- Ceiling sheet under the sound-absorbing wool of a generator room, in the bay where exhaust and tank vents pass the roof. It must let sound through to the wool.
- Datum: the middle of the centre rafter, on the room's centreline. x runs along the room, y across it.
- Rafters at x = -560, 0 and 560 mm, each with a 70 mm flange underneath. The outer two also carry the next sheets.
- The room is 2,900 mm wide; ribs on the wall tops leave 2,978 mm.
- Through it pass a 460 mm sleeve at (280, 0), a 60.3 mm pipe at (280, 1350), and 114.3 mm pipes at (100, 1350) and (460, 1350). The pipes are put in last, from above.
- In the exhaust bay 8.5 kg of wool lies loose on the sheet.
- Warm, damp air; engine vibration.
- 60 a year.

Sound has to reach the wool, so the stock is perforated sheet with 3 mm holes, a third of it open; the drawing leaves the perforation off. I use 0.8 mm 5052 aluminium. It needs no paint, which could clog the holes, and at 60 a year it is simply laser-cut.

- **1,118 × 2,900 mm.** One sheet covers two bays and the room's full width. It stops 1 mm short of the outer rafters' middles, which leaves the next sheet its half of the flange.
- **Nine 5 mm rivet holes,** three to a rafter and 1,200 mm apart. Rivets that far apart would let the sheet rattle, so it also lies in adhesive along each flange; the rivets keep that from peeling.
- **Openings.** The sleeve's hole is 464 mm, 2 mm clear all round. The pipes' holes are 66.3 and 120.3 mm, 3 mm clear, because the pipes must find their couplings far below after the roof is on.

The model, in OpenSCAD:

```openscad
// Exhaust ceiling liner. The perforation is left off

$fn = 192;

WIDTH = 3050;
RIVET_HOLE = 5;  // blind rivets 4.8
// along the far wall, between two rafters
BASIN_VENT_AT = [100, 1350];
VENT_AT = [280, 1350];
RELIEF_AT = [460, 1350];
PIPE_2 = 60.3;
PIPE_4 = 114.3;
ROOF_VENTS = [[VENT_AT, PIPE_2], [RELIEF_AT, PIPE_4], [BASIN_VENT_AT, PIPE_4]];
LINER_T = 0.8;
WALL_D = 75;
END_W = WIDTH - 2 * WALL_D;
RAFTER_PITCH = 560;
CEILING_RIVET_X = 12;
CEILING_RIVET_Y = [-1200, 0, 1200];
EXHAUST_X = RAFTER_PITCH / 2;
THIMBLE_D = 460;

module exhaust_openings(play) {
    translate([EXHAUST_X, 0])
        circle(d = THIMBLE_D + play);
    for (vent = ROOF_VENTS)
        translate(vent[0])
            circle(d = vent[1] + 6);
}

module ceiling_rivets() {
    for (x = [CEILING_RIVET_X - RAFTER_PITCH, CEILING_RIVET_X, RAFTER_PITCH - CEILING_RIVET_X],
         y = CEILING_RIVET_Y)
        translate([x, y])
            circle(d = RIVET_HOLE);
}

module liner() {
    linear_extrude(height = LINER_T)
        difference() {
            square([2 * (RAFTER_PITCH - 1), END_W], center = true);
            ceiling_rivets();
            exhaust_openings(4);
        }
}

liner();
```
